The thumb of a prosthetic hand is pulled by a small screw drive that rocks on a pin at its rear. Design the piece that closes the drive's gear case and hangs it on that pin.

Take the case's end face as z 0, your side negative, with the screw's axis at x 0, y 0. The case end is 22.8 mm long in y and 13.4 mm wide, with round ends, centred at y 5. It has M1.6 threads at x ±5.2, y 5. The 3 mm pin runs along y at z −4.65, in a fork 4.2 mm wide centred on y 0. The fork's ears are rounded to 2.6 mm about the pin, its floor is 4 mm from the pin, and the drive rocks through 52 degrees. A hardened shim, 6 mm across, bears on your face round the screw, whose 3 mm tail stands 0.25 mm past it.

The drive pulls on the pin with 78 N. 150 a year; mass matters.

The pull enters at the pin and leaves through two screws 5 mm to one side, so the lid bends: 78 x 5 = 390 N mm. Between the ears and the case there are 2.05 mm. A plate of 1.75 mm uses that and leaves 0.3 mm to rock. At the screws its section is 10 mm wide after the holes, so the stress is 390 / (10 x 1.75²/6) = 76 MPa. 7075 aluminium bears that easily and keeps the part light.

Plate and eye are milled as one piece, so no joint sits in the pull. The tab is 4 mm thick for the 4.2 mm fork and 5.2 mm wide round a reamed 3 mm hole. Its end stays square, which is simple to mill: the corners reach 3.7 mm from the pin and pass the floor at 4 mm.

On the case side the face stays flat for the shim, with a pocket 4 mm across and 0.6 mm deep for the screw's tail.

CAD program (OpenSCAD, mm):

```openscad
// Thumb drive lid. Covers the gears, backs the screw's shim and carries the drive's rear eye.
//
// The case's end face, z 0 in the brief, lies at z -4.95 here; x and y are the brief's.

$fn = 96;

PIN_HOLE = 3;
FOOT_W = 13.4;
GEAR_MODULE = 0.5;
GEAR_TEETH = 20;
MOTOR_Y = GEAR_MODULE * GEAR_TEETH;
CASE_L = 22.8;
CASE_SCREWS = [for (x = [-5.2, 5.2]) [x, MOTOR_Y / 2]];
LID_Z = [-6.7, -4.95];
EYE_Z = -9.6;
EYE_R = 2.6;
TAB_W = 4;
TAIL_ROOM = [4, 0.6];
eps = 0.01;

module plate() {
    translate([0, MOTOR_Y / 2, LID_Z[0]])
        linear_extrude(LID_Z[1] - LID_Z[0])
            hull()
                for (side = [-1, 1])
                    translate([0, side * (CASE_L - FOOT_W) / 2])
                        circle(d = FOOT_W);
}

module eye() {
    bottom = EYE_Z - EYE_R;
    translate([0, 0, bottom])
        linear_extrude(LID_Z[0] - bottom + eps)
            offset(r = 0.5)
                square([2 * EYE_R - 1, TAB_W - 1], center = true);
}

difference() {
    union() {
        plate();
        eye();
    }

    translate([0, 0, EYE_Z])
        rotate([90, 0, 0])
            cylinder(d = PIN_HOLE, h = 10, center = true);

    for (at = CASE_SCREWS)
        translate([at[0], at[1], -10])
            cylinder(d = 1.7, h = 10);

    translate([0, 0, LID_Z[1] - TAIL_ROOM[1]])
        cylinder(d = TAIL_ROOM[0], h = TAIL_ROOM[1] + eps);
}
```
